Inside a low mobile robot, cranks on two cross shafts raise a platform. This one turns with its shaft, pushes a lifting link and passes motion to the other shaft. The datum is the shaft axis.

Requirements:
- Shaft seat: 28 mm, 19.5 mm long, with two 8 × 7 mm keys at 90°, sunk 4 mm in the shaft. A screwed end washer, 36 mm across, clamps the part against a spacer.
- Lifting pin 40 mm from the axis; coupling pin 44 mm from it, at a right angle. Both have 14 mm press stubs, 18 mm long.
- Lifting pin: 3.2 kN, acting 10 mm outside the part's outer face. Coupling pin: 2.9 kN, 28 mm outside it.
- Torque from the shaft: 128 Nm.
- Swing: 97°. The chassis floor lies 71 mm below the axis.
- 1,500 a year, indoors.

This is a flat lever with three accurate holes, so it is laser-cut from 42CrMo4 plate, then faced, bored, reamed and broached. Facing both sides to 20 mm leaves the 19.5 mm seat 0.5 mm short, so the end washer clamps the crank and not the shaft.

The keys decide the hub. 128 Nm at 14 mm radius is 9.1 kN; on two flanks of about 3 × 19 mm that is 80 MPa. One key would see 160 MPa under a load that returns at every lift. Both keyways point into the arms, so the 52 mm hub keeps its full 12 mm wall elsewhere.

The eyes are 29 mm across, which leaves 7.5 mm round each 14 mm press hole. The coupling arm reaches 44 + 14.5 = 58.5 mm from the axis, well inside the 71 mm to the floor. The finish is blackening, which adds almost nothing to the bores.

The model, in FreeCAD:

```python
"""Bell crank."""

import FreeCAD as App
import Part
from FreeCAD import Vector
from math import hypot

UP = Vector(0, 0, 1)
LEAD = 0.5  # lead-in chamfer of shafts and seats
THROW = 40
COUPLING_ARM = 44
CRANK_BORE = 28
CRANK_T = 20
CRANK_HUB = 26
CRANK_KEY, KEY_ANGLES = (8, 7, 4), (0, 90)  # DIN 6885: width, height, depth in the shaft; two keys to a crank
PIN_STUB = 14
EYE = 15


def reamed(points, z, d, depth):
    """Through holes that start at points in the plane z and go down, with a lead-in chamfer at the mouth."""
    r = d / 2
    tools = []
    for x, y in points:
        tools.append(Part.makeCylinder(r, depth + 1, Vector(x, y, z - depth - 0.5)))
        tools.append(Part.makeCone(r, r + LEAD, LEAD, Vector(x, y, z - LEAD)))
    return tools


def keyway_top(bore, key):
    return bore / 2 - key[2] + key[1] + 0.3


def keyway(bore, key, angle=0):
    top = keyway_top(bore, key)
    slot = Part.makeBox(top, key[0], CRANK_T, Vector(0, -key[0] / 2, 0))
    return slot.rotated(Vector(0, 0, 0), UP, angle)


def crank_arm(length, angle=0):
    """An arm from the hub's axis to its round eye."""
    r = EYE - 0.5
    a, b = Vector(0, -r, 0), Vector(length, -r, 0)
    c, d = Vector(length, r, 0), Vector(0, r, 0)
    wire = Part.Wire([
        Part.LineSegment(a, b).toShape(),
        Part.Arc(b, Vector(length + r, 0, 0), c).toShape(),
        Part.LineSegment(c, d).toShape(),
        Part.LineSegment(d, a).toShape(),
    ])
    arm = Part.Face(wire).extrude(Vector(0, 0, CRANK_T))
    return arm.rotated(Vector(0, 0, 0), UP, angle)


CRANK_SPOTS = [(THROW, 0), (0, -COUPLING_ARM)]
CRANK_HOLES = reamed([(0, 0)], CRANK_T, CRANK_BORE, CRANK_T) + reamed(CRANK_SPOTS, CRANK_T, PIN_STUB, CRANK_T)

part = Part.makeCylinder(CRANK_HUB, CRANK_T)
part = part.multiFuse([crank_arm(THROW), crank_arm(COUPLING_ARM, -90)]).removeSplitter()

# upright edges where the arms run into the hub
corners = [
    e for e in part.Edges
    if abs(e.CenterOfMass.z - CRANK_T / 2) < 0.01
    and abs(hypot(e.CenterOfMass.x, e.CenterOfMass.y) - CRANK_HUB) < 0.01
]
part = part.makeFillet(2.5, corners)

for hole in CRANK_HOLES:
    part = part.cut(hole)
for angle in KEY_ANGLES:
    part = part.cut(keyway(CRANK_BORE, CRANK_KEY, -angle))

result = part.removeSplitter()
Part.show(result)
```
